Users of a dishwasher lift this cup out every week, with wet fingers, to empty and rinse it. It holds a fine filter and keeps a flat screen in place. Datum: the well's axis, z 0 at the deck round the well.
- Two fixed shoulder screws, 80 mm either side of the axis: shoulder 7 mm wide and 2.7 mm high, head 11 mm wide. The cup must lock there with a click, and release within a quarter turn.
- Screen: top at z −0.2, centre hole 70.8 mm. It must not lift.
- Well: radius 42, with a ledge at z −63.5 round a 52 mm soil pit.
- Water enters from above and is sucked out sideways through a 0.25 mm mesh sleeve, welded to this part. Coarse soil must drop into the pit.
- A spray arm sweeps 44 mm above; stay 10 mm clear.
- 70 °C, detergent. 200,000 a year.

Grip, lock and cage all come in one PP moulding, to which the mesh can be welded.

The cage is 70 mm wide at the top and tapers by 2.5° a side. That lets it leave the mould, and lets eight windows, 18 mm wide, be shut off on the core without slides. The ribs between them back up the mesh. The cage stands on the ledge, and seven 9 mm holes in its floor let soil through to the pit.

A 2.5 mm flange with two wings covers the screen's inner edge and holds it down. Each wing has a 7.4 mm curved slot, open at one side, that slides under a screw head. A small bump reaches into the slot and makes the shoulder click past with about 0.35 mm of interference.

Two upright fins, 28 mm long and rising to z 18, give wet fingers a hold, well below the arm.

The model, in CadQuery:

```python
"""Filter cup. A cage round the mesh, with a coarse floor; its two wings click under shoulder screws and hold the screen down."""

from math import cos, radians, sin
import cadquery as cq

WALL = 2.5
SHOULDER_SLOT = 7.4
TUB_T = 0.5
FLOOR_Z = 140
FUNNEL = 6
SEAL_GAP = 5
DECK_Z = FLOOR_Z - FUNNEL - TUB_T - SEAL_GAP
SEAT_Z = 65
LOCK_R = 80
CUP_R = 35
CENTRE = [(0, 0)]
SIDES = (-1, 1)


def polar(r, count, start=0, about=(0, 0)):
    return [(about[0] + r * cos(a), about[1] + r * sin(a)) for a in (radians(start + 360 * i / count) for i in range(count))]


def cup_form(inset, floor):
    return (
        cq.Workplane("XY", origin=(0, 0, WALL))
        .circle(CUP_R - inset)
        .extrude(SEAT_Z - DECK_Z + floor - WALL, taper=2.5)
    )


seat, slot = SEAT_Z - DECK_Z, SHOULDER_SLOT / 2

wings = (
    cq.Workplane("XY")
    .box(2 * (LOCK_R + slot + 2), 18, WALL, centered=(True, True, False))
    .edges("|Z")
    .fillet(1)
)
inner_start, inner_mid = (polar(LOCK_R - slot, 1, a)[0] for a in (-12, -6))
lock_slot = (
    cq.Workplane("XY")
    .moveTo(*inner_start)
    .threePointArc(inner_mid, (LOCK_R - slot, 0))
    .tangentArcPoint((LOCK_R + slot, 0), relative=False)
    .tangentArcPoint(polar(LOCK_R + slot, 1, -12)[0], relative=False)
    .tangentArcPoint(inner_start, relative=False)
    .close()
    .extrude(WALL)
)
bumps = (
    cq.Workplane("XY")
    .pushPoints(polar(LOCK_R + slot + 0.65, 2, -1.3))
    .circle(1.2)
    .extrude(WALL)
)
cup = (
    cq.Workplane("XY")
    .circle(CUP_R + 5)
    .extrude(WALL)
    .union(wings)
    .cut(lock_slot)
    .cut(lock_slot.rotate((0, 0, 0), (0, 0, 1), 180))
    .union(bumps)
)

grip = cq.Sketch().rect(28, WALL).vertices().fillet(1)
for s in SIDES:
    cup = cup.union(
        cq.Workplane("XY", origin=(s * 55, 0, WALL)).placeSketch(grip).extrude(18 - WALL, taper=1)
    )

cup = cup.union(cup_form(0, 0)).cut(cup_form(2, 2))

windows = (
    cq.Workplane("XY", origin=(0, 0, seat))
    .polarArray(CUP_R - 2.5, 0, 360, 8)
    .rect(9, 18)
    .extrude(-6 - seat, taper=0.5)
    .cut(cup_form(2, 0))
)
floor_holes = (
    cq.Workplane("XY", origin=(0, 0, seat))
    .pushPoints(CENTRE + polar(16, 6))
    .circle(9 / 2)
    .extrude(2)
)
cup = cup.cut(windows).cut(floor_holes)

result = cup
```
